- A screw clamps a rubber-mounted servo to its tray. This part keeps the screw from crushing the rubber or cutting into it.
- Rubber mount: 4.0 mm thick, bore 2.9 mm; its nearest outer edge is 2.65 mm from the bore's axis. Heights are from its underside, which faces the tray.
- Screw: 2 mm, from above, its head larger than the bore. Screw positions in trays vary by a few tenths.
- Tray: plywood or plastic, so the pressure on it must be spread.
- The rubber should end up slightly squeezed when the screw is tight.
- About 20 N sideways and 30 N along the screw at each mount.
- Pushed in by hand from below, it must stay there unaided.
- Wet use. Four to a servo, 400,000 a year.

The screw needs a hard stop, so this is a flanged tube. At 400,000 a year it is drawn from strip in a press, which wastes far less metal than turning. Cartridge brass draws deeply without cracking and does not rust.

The tube stands 3.6 mm above its flange in a mount 4.0 mm thick. The screw's head therefore squeezes the rubber by 0.4 mm, or 10 %, and then lands on brass. Further tightening no longer changes the mount's softness.

The outside is 3.0 mm, 0.1 over the rubber's bore, so the eyelet holds itself in place. With 0.35 mm walls, the bore is 2.3 mm and leaves the 2 mm screw some room for tray errors.

The flange is 4.4 mm across. It spreads the load on a soft tray and stays inside the rubber's edge. The bend between tube and flange has a 0.35 mm radius, equal to the strip's thickness, as drawing needs.

CAD program (FreeCAD, mm):

```python
"""Eyelet."""

import math

import FreeCAD as App
import Part
from FreeCAD import Vector

EYELET_D, EYELET_T, EYELET_L = 3.0, 0.35, 3.6
EYELET_FLANGE_D = 4.4
EYELET_BEND_R = 0.35

bore, outside = EYELET_D / 2 - EYELET_T, EYELET_D / 2
flange = EYELET_FLANGE_D / 2

# Both bend radii share one centre
bend_x, bend_z = outside + EYELET_BEND_R, EYELET_BEND_R
inner_r, outer_r = EYELET_BEND_R, EYELET_BEND_R + EYELET_T
c45 = math.cos(math.radians(45))

p1 = Vector(bend_x, 0, -EYELET_T)
p2 = Vector(flange, 0, -EYELET_T)
p3 = Vector(flange, 0, 0)
p4 = Vector(bend_x, 0, 0)
p5 = Vector(outside, 0, bend_z)
p6 = Vector(outside, 0, EYELET_L)
p7 = Vector(bore, 0, EYELET_L)
p8 = Vector(bore, 0, bend_z)
inner_mid = Vector(bend_x - inner_r * c45, 0, bend_z - inner_r * c45)
outer_mid = Vector(bend_x - outer_r * c45, 0, bend_z - outer_r * c45)

section = Part.Wire([
    Part.LineSegment(p1, p2).toShape(),
    Part.LineSegment(p2, p3).toShape(),
    Part.LineSegment(p3, p4).toShape(),
    Part.Arc(p4, inner_mid, p5).toShape(),
    Part.LineSegment(p5, p6).toShape(),
    Part.LineSegment(p6, p7).toShape(),
    Part.LineSegment(p7, p8).toShape(),
    Part.Arc(p8, outer_mid, p1).toShape(),
])
eyelet = Part.Face(section).revolve(Vector(0, 0, 0), Vector(0, 0, 1), 360)

result = eyelet
Part.show(result)
```
